Needed: a lid for the left side of a pocket at the back of a pool cleaner's frame, which holds a foam float. 40,000 a year.

Datum: a point in the pocket, x rearward, y up; depths from the frame's middle plane.

1. Pocket corners near (-29, 31), (11, 31) with a 22 mm radius, (20, -34), (10, -40) and (-6, -3).
2. The lid sits on a step at depth 9.9, 0.9 mm wider than the pocket all round. The frame's outside is at depth 11.5.
3. The float bulges past the step, to depth 12.6 along a crease through (-7, 20) that rises rearward at 45°. It falls 8° toward the upper front corner and 2.5° the other way. Its edge stays 1.8 mm inside the pocket there. At the upper ledge a notch runs right through the float from side to side, 11 mm wide and 4.6 mm deep from the pocket's wall. The float fills only the top of the pocket, down to y = 1, so it ends above the lower ledge.
4. Ledges on the wall at (-12, 31) and (18, -26), 10 mm wide, stand out 1.2 mm and end 1.5 mm beyond the middle plane.
5. Air must escape at the top, and water drain at the foot.
6. No visible fastener; knocks, chlorine, sun, 0 to 45 °C.

The float stands 2.7 mm proud of the seat, so a flat lid won't close. This one is a shallow shell whose roof follows the float's two slopes, with a soft crease between them. Roof and float are 0.3 mm apart, and the roof is 2 mm thick.

It is injection moulded in PP, which bears chlorine and lets the snap arms flex. The grade must be an impact copolymer with a UV stabiliser, since plain PP turns brittle in the sun and cracks more easily under knocks near 0 °C. The mould parts at the seat, with a slide for each hook.

A skirt round the edge drops into the frame's step with 0.15 mm of play. Two arms, each 8 mm wide, reach across the middle plane and catch behind the ledges, which their barbs overlap by 0.75 mm. Play of 0.3 mm between barb and ledge lets them snap in whatever the scatter of sizes.

Notches of 1.6 mm radius at the top and foot of the edge vent and drain the pocket.

CAD program (CadQuery, mm):

```python
"""Left float cover."""

import math
import cadquery as cq

DRAFT = 1
FIT = 0.15  # play a side between mouldings
LATCH_PLAY = 0.3  # behind a catch, so that it drops in whatever the sizes' scatter
GATE_FLAT = 0.5  # sinks a gate's vestige
WALL = 3
RIM_LINE = [(14, 143.3, 5), (58.5, 143, 25), (68, 74, 5), (55, 66, 2)]
POD_RIB = [(12, 143.5, 0), (38, 105, 160), (54.5, 66, 0)]
POD_XY = (45, 109)
COVER_T, COVER_SEAT_Z, COVER_LAP, POCKET_LAND = 2, 9.9, 0.5, 0.4
CREASE_XY, CREASE_TURN, CROWN, CROWN_FALL, FACET_FALL = (38, 129), 45, 3, 2.5, 8
HOOK_W, HOOK_T, HOOK_BARB, HOOK_NOSE = 8, 1.8, 0.9, 3.5
LEDGE_OUT = 1.2
LEDGE_HALF = 1.5
POD_HOOKS = [(33, 137), (60, 83)]
BLEED_R = 1.6
POD_BLEEDS = [(23, 140), (59, 72)]
COVER_SKIRT = 1.5
BAY_CORNER_R = 1.6


def rounded(workplane, corners):
    """A closed outline through corners (u, v, radius)."""
    points = [cq.Vector(u, v) for u, v, _ in corners]
    outline = workplane
    for i, (_, _, radius) in enumerate(corners):
        corner = points[i]
        back = (points[i - 1] - corner).normalized()
        ahead = (points[(i + 1) % len(points)] - corner).normalized()
        half = back.getAngle(ahead) / 2
        start = corner + back * (radius / math.tan(half))
        outline = outline.lineTo(start.x, start.y) if i else outline.moveTo(start.x, start.y)
        if radius > 0:
            middle = corner + (back + ahead).normalized() * (radius / math.sin(half) - radius)
            end = corner + ahead * (radius / math.tan(half))
            outline = outline.threePointArc((middle.x, middle.y), (end.x, end.y))
    return outline.close()


def pod_walls(by):
    """The pod's straight walls, grown outward: a point and a direction each, clockwise from the top."""
    walls = []
    for line, inset in ((RIM_LINE, WALL), (POD_RIB[::-1], WALL / 2)):
        for a, b in zip(line, line[1:]):
            start = cq.Vector(a[0], a[1])
            way = (cq.Vector(b[0], b[1]) - start).normalized()
            walls.append((start + cq.Vector(way.y, -way.x) * (inset - by), way))
    return walls


def pod_corners(by):
    """The corners of the float's pod between rim and rib, grown outward."""
    walls = pod_walls(by)
    radii = [
        max(BAY_CORNER_R + by, 0),
        RIM_LINE[1][2] - WALL + by,
        RIM_LINE[2][2] - WALL + by,
        max(BAY_CORNER_R + by, 0),
        POD_RIB[1][2] + WALL / 2 - by,  # the rib bulges into the pod
    ]
    corners = []
    for i, radius in enumerate(radii):
        (p, along), (q, way) = walls[i - 1], walls[i]
        corner = p + along * ((q - p).cross(way).z / along.cross(way).z)
        corners.append((corner.x, corner.y, radius))
    return corners


def rim_foot(by, point):
    """The nearest place to a point on the rim's side of the pod."""
    point = cq.Vector(*point)
    feet = [start + way * (point - start).dot(way) for start, way in pod_walls(by)[:3]]
    return min(feet, key=lambda foot: (foot - point).Length)


def tapered(by, start, end):
    """A drafted prism: the pod's outline lies at z = start and shrinks toward z = end."""
    return rounded(cq.Workplane("XY", origin=(0, 0, start)), pod_corners(by)).extrude(end - start, taper=DRAFT)


def hook(point, root):
    """A cover's snap arm; it reaches across the frame's middle and catches behind a ledge."""
    arm, catch = LEDGE_OUT + FIT, -LEDGE_HALF - LATCH_PLAY
    tip = catch - HOOK_NOSE
    corners = [(arm, root), (arm, catch), (arm - HOOK_BARB, catch), (arm - HOOK_BARB, catch - 0.5), (arm + 0.4, tip),
               (arm + HOOK_T - 0.3, tip), (arm + HOOK_T + 0.2, root)]
    flanks = [(-HOOK_W / 2, root), (0.25 - HOOK_W / 2, tip), (HOOK_W / 2 - 0.25, tip), (HOOK_W / 2, root)]
    snap = (
        cq.Workplane("XZ").polyline(corners).close().extrude(HOOK_W / 2, both=True)
        .intersect(cq.Workplane("YZ").polyline(flanks).close().extrude(HOOK_W, both=True))
    )
    # the origin on the pocket's wall, x into the pocket, z across the frame
    foot = rim_foot(-POCKET_LAND, point)
    plane = cq.Plane(origin=foot, xDir=cq.Vector(*point) - foot, normal=(0, 0, 1))
    return cq.Workplane(obj=snap.val().moved(cq.Location(plane)))


def bleeds():
    """Notches in a cover's edge at the top and foot of its pocket, so that no air stays there and spoils the trim"""
    feet = [rim_foot(COVER_LAP - FIT, point) for point in POD_BLEEDS]
    return (
        cq.Workplane("XY", origin=(0, 0, COVER_SEAT_Z))
        .pushPoints([(foot.x, foot.y) for foot in feet])
        .circle(BLEED_R)
        .extrude(COVER_T + CROWN + 1, taper=-DRAFT)
    )


def pod_roof(height):
    """The room under the float cover's two facets, which meet at a soft crease."""
    long, short = (height - run * math.tan(math.radians(fall)) for run, fall in ((70, CROWN_FALL), (25, FACET_FALL)))
    corners = [(-70, -height, 0), (-70, long, 0), (0, height, 30), (25, short, 0), (25, -height, 0)]
    return (
        rounded(cq.Workplane("XZ"), corners)
        .extrude(60, both=True)
        .rotate((0, 0, 0), (0, 0, 1), 90 + CREASE_TURN)
        .translate((*CREASE_XY, 0))
    )


def pod_hollow():
    """The room inside a float cover's crown."""
    top = COVER_SEAT_Z + CROWN
    return tapered(-POCKET_LAND - COVER_SKIRT, COVER_SEAT_Z - 1, top + 1).intersect(pod_roof(top))


top = COVER_SEAT_Z + COVER_T + CROWN
cover = tapered(COVER_LAP - FIT, COVER_SEAT_Z, top + 1).cut(pod_hollow()).cut(bleeds())
for point in POD_HOOKS:
    cover = cover.union(hook(point, top))
cover = cover.intersect(pod_roof(top))

gate_x = cover.val().BoundingBox().xmax - GATE_FLAT
cover = cover.cut(cq.Workplane("YZ", origin=(gate_x, 0, 0)).rect(400, 400).extrude(10))

result = cover.translate((-POD_XY[0], -POD_XY[1], 0))
```
